This piece locks the blade of an outdoor switch shut. It turns on an 8 mm pin in the blade, in a space 6.2 mm wide between two sleeves. With the blade shut, and measured from that pin, a fixed strip 3 mm thick has its underside 25.6 mm below and its end 2.5 mm toward the hinge; the strip runs away from the hinge. Closing must push the latch aside against a light spring until it snaps under the strip, where it holds 200 N. To release it, a finger pushes outward, away from the strip, about 18.5 mm from the pin on the hinge side and turns it some 16°. The finger's frame begins 11.5 mm above the pin, and 23.5 mm from it toward the hinge. At rest the finger's face lies 3 mm below the pin, and the spring, which bears on the latch's hinge side 27.5 mm below the pin, holds the latch against that face. Build 3,000 a year, for weather.

A flat hook is enough, so it is laser-cut from 5 mm mild steel, tumbled and galvanised. With zinc it is 5.14 mm thick, which leaves about 1 mm of end play. The 8.5 mm hole still turns freely on the pin once coated.

The stem passes the strip's end on the hinge side and is 9.5 mm wide. Its barb reaches back under the strip by 6 to 7 mm, and the strip bears on it almost straight below the pin, so a pull does not turn the hook. At the stem, 200 N acting 10 mm off centre gives about 31 MPa.

The barb lies 34 mm below the pin, some 9 mm under the strip, so it has room to snap in. Below it the nose slopes at about 45°, and this turns the latch aside on closing.

A 6 mm wide tooth toward the hinge meets the finger. Turning 16° moves the barb 34.5 × sin 16° = 9.5 mm, enough to clear the strip. The boss reaches 9.5 mm, 2 mm short of the frame.

The model, in build123d:

```python
"""Latch. The barb's load line runs through the pivot, which is the origin.
With the blade shut, +x points up and +y away from the hinge."""

from build123d import *

LATCH_T, LATCH_HOLE = 5, 8.5
HOOK_BACK, FLANK = -14, -3
HOOK = [(-15, HOOK_BACK, 3), (-52, HOOK_BACK, 2), (-34.5, 4.5, 0.8), (-34, -4.5, 0.8), (-14.5, -4.5, 3)]
BOSS = [(-6, 9.5, 8), (9.5, 9.5, 9), (9.5, -6, 8)]
TOOTH = [(-FLANK, -11, 3), (-FLANK, -22.5, 2), (FLANK, -22.5, 2), (FLANK, -10.5, 2), (-9, -10.5, 3)]


def rounded(corners):
    """A face through corners (x, y) or (x, y, radius)."""
    with BuildSketch() as face:
        Polygon(*[corner[:2] for corner in corners], align=None)
        for x, y, *radius in corners:
            if radius:
                fillet(face.vertices().sort_by_distance((x, y, 0))[0], radius[0])
    return face.sketch


with BuildPart() as latch:
    with BuildSketch():
        add(rounded(HOOK + BOSS + TOOTH))
        Circle(LATCH_HOLE / 2, mode=Mode.SUBTRACT)
    extrude(amount=LATCH_T / 2, both=True)

result = latch.part
```
